This plate closes the left end of a flail head and carries its bearings and side belt drive.

From the rotor's axis, forward/up, in mm:
- Rotor: 35 mm journal; bearing unit outside, four M12 on a 92 square. The welded rotor is longer than the head is wide inside. Flails sweep radius 150.
- Cross shaft at −200/+175: unit with four M10 on an 83 square. The 30 mm shaft runs in a 42.4 x 2.6 tube, welded to the plate's inner face.
- Ground roller at −245/−118, necks 25 thick, can be set 25 or 50 lower. Its bearing plate has two M12 at −305 and −185, at −85, −110 or −135.
- Belt tensioner: M12 at −234/+80.
- Skid: M10 at −85 and +135, −125. An 8 mm filler welded to it, 45 wide, stands in the rotor's slot from −158 to −22.
- A belt cover needs a back wall; its rim reaches 348 back and 304 up.
- The head's housing, 5 mm sheet, is welded to the inner face; its top is at +175.
- The ground is at −170.

If an end flail breaks off, 2.3 kN turns with the rotor at 3,150 rpm. 120 a year.

The rotor can't be threaded through closed holes, since it is longer than the space between the sides. So the plate has a 46 mm slot open to the ground, and the rotor goes in from below with its 35 mm journals. The roller's slot is 30 mm wide for its 25 mm necks, and being open it serves all three heights. Left open, the rotor's slot would let stones fly out beside the flails, so the skid's filler shuts it once the rotor is in; the head must not run without it.

The plate is 12 mm S355, laser-cut, with bolt holes drilled and tapped in a jig. Twelve millimetres gives the M12 bearing bolts one diameter of thread, and leaves stiff plate beside the slots if a lost flail shakes the rotor.

At the back the outline rises round the cross shaft and ends just outside the belt cover's rim, so it forms the back wall of the belt case. Only on the slope from 176 to 73 behind the rotor does the rim overhang the edge, by up to 4 mm; inside the cover's 2 mm sheet that leaves a slit under 3 mm, too narrow for a finger. At the front it reaches nearly 280 mm ahead of the rotor, well past the flails, to stop stones going sideways. The lower edge stays 10 mm off the ground, with rounded ends.

The model, in FreeCAD:

```python
"""Head side left. x = 0 is its outer face, y points forward and z up from the ground; the rotor's axis is at y = 960, z = 170."""

import math
import FreeCAD as App
import Part
from FreeCAD import Vector

SIDES = (-1, 1)


def polar(centre, radius, degrees):
    return centre[0] + radius * math.cos(math.radians(degrees)), centre[1] + radius * math.sin(math.radians(degrees))


def square(centre, side):
    return [(centre[0] + a * side / 2, centre[1] + b * side / 2) for a in SIDES for b in SIDES]


def outline(corners):
    """A face at x = 0 through corners (y, z) or (y, z, radius)."""
    points = [Vector(0, c[0], c[1]) for c in corners]
    bends = []
    for i, corner in enumerate(corners):
        p = points[i]
        if len(corner) < 3:
            bends.append((p,))
            continue
        r = corner[2]
        back = (points[i - 1] - p).normalize()
        ahead = (points[(i + 1) % len(points)] - p).normalize()
        half = back.getAngle(ahead) / 2
        reach = r / math.tan(half)
        middle = (back + ahead).normalize() * (r / math.sin(half) - r)
        bends.append((p + back * reach, p + middle, p + ahead * reach))
    edges = []
    for i, bend in enumerate(bends):
        edges.append(Part.LineSegment(bends[i - 1][-1], bend[0]).toShape())
        if len(bend) == 3:
            edges.append(Part.Arc(*bend).toShape())
    return Part.Face(Part.Wire(edges))


def pierce(centres, d, thickness):
    """Cutters for round holes through a plate at x = 0."""
    return [Part.makeCylinder(d / 2, thickness, Vector(0, y, z), Vector(1, 0, 0)) for y, z in centres]


def open_slot(centre, width, thickness):
    """Cutter for a round-ended slot from the ground up to centre."""
    y, z = centre
    r = width / 2
    left, right = Vector(0, y - r, z), Vector(0, y + r, z)
    sides = Part.makePolygon([right, Vector(0, y + r, 0), Vector(0, y - r, 0), left])
    arc = Part.Arc(left, Vector(0, y, z + r), right).toShape()
    return Part.Face(Part.Wire(sides.Edges + [arc])).extrude(Vector(thickness, 0, 0))


UNITS = {"UCF204": (20, 86, 64, 12, 60, 25.5, 30, 33.3, 10, 610), "UCF206": (30, 108, 83, 14, 80, 31, 40, 40.2, 10, 1100), "UCF207": (35, 117, 92, 16, 90, 34, 46, 44.4, 12, 1500)}
TENSIONER_ARM = 85
ROTOR = (960, 170)
JACK = (760, 345)
GROUND_ROLLER = (715, 52)
HEAD_T = 12
HOUSING_R = 175
HOUSING_TOP = ROTOR[1] + HOUSING_R
HEAD_NOSE = [(1040, HOUSING_TOP + 6, 10), (1062, 308), (1205, 224, 30), (1240, 120, 30), (1190, 10, 30), (636, 10, 10), (636, 104, 10)]
HEAD_BACK = [(700, 135, 30), (610, 285, 15), (610, 420, 15), (735, 477, 15), (880, HOUSING_TOP + 6, 20)]
JACK_TUBE_D = 42.4
JACK_TUBE_WALL = 2.6
SIDE_JOCKEY = (790, 194)
SIDE_JOCKEY_ARM = 139
SIDE_PIVOT = polar(SIDE_JOCKEY, TENSIONER_ARM, SIDE_JOCKEY_ARM)
ROLLER_BOLT_Y = 60
ROLLER_BOLT_Z = 85
ROLLER_STEP = 25
ROLLER_BOLTS = [(GROUND_ROLLER[0] + s * ROLLER_BOLT_Y, ROLLER_BOLT_Z) for s in SIDES]
ROTOR_SLOT, ROLLER_SLOT = 46, 30  # rotor and roller go in from below
SKID_Y = 985
SKID_BOLT_STEP = 110
SKID_BOLT_Z = 45


def unit_bolts(size, centre):
    return pierce(square(centre, UNITS[size][2]), UNITS[size][8], HEAD_T)


plate = outline(HEAD_NOSE + HEAD_BACK).extrude(Vector(HEAD_T, 0, 0))

cutters = unit_bolts("UCF207", ROTOR)
for centre, slot in ((ROTOR, ROTOR_SLOT), (GROUND_ROLLER, ROLLER_SLOT)):
    cutters.append(open_slot(centre, slot, HEAD_T))
cutters += pierce([(y, z - k * ROLLER_STEP) for y, z in ROLLER_BOLTS for k in range(3)], 12, HEAD_T)
cutters += pierce([(SKID_Y + s * SKID_BOLT_STEP, SKID_BOLT_Z) for s in SIDES], 10, HEAD_T)
cutters += pierce([JACK], JACK_TUBE_D - 2 * JACK_TUBE_WALL, HEAD_T)
cutters += unit_bolts("UCF206", JACK)
cutters += pierce([SIDE_PIVOT], 12, HEAD_T)

result = plate.cut(cutters).removeSplitter()
Part.show(result)
```
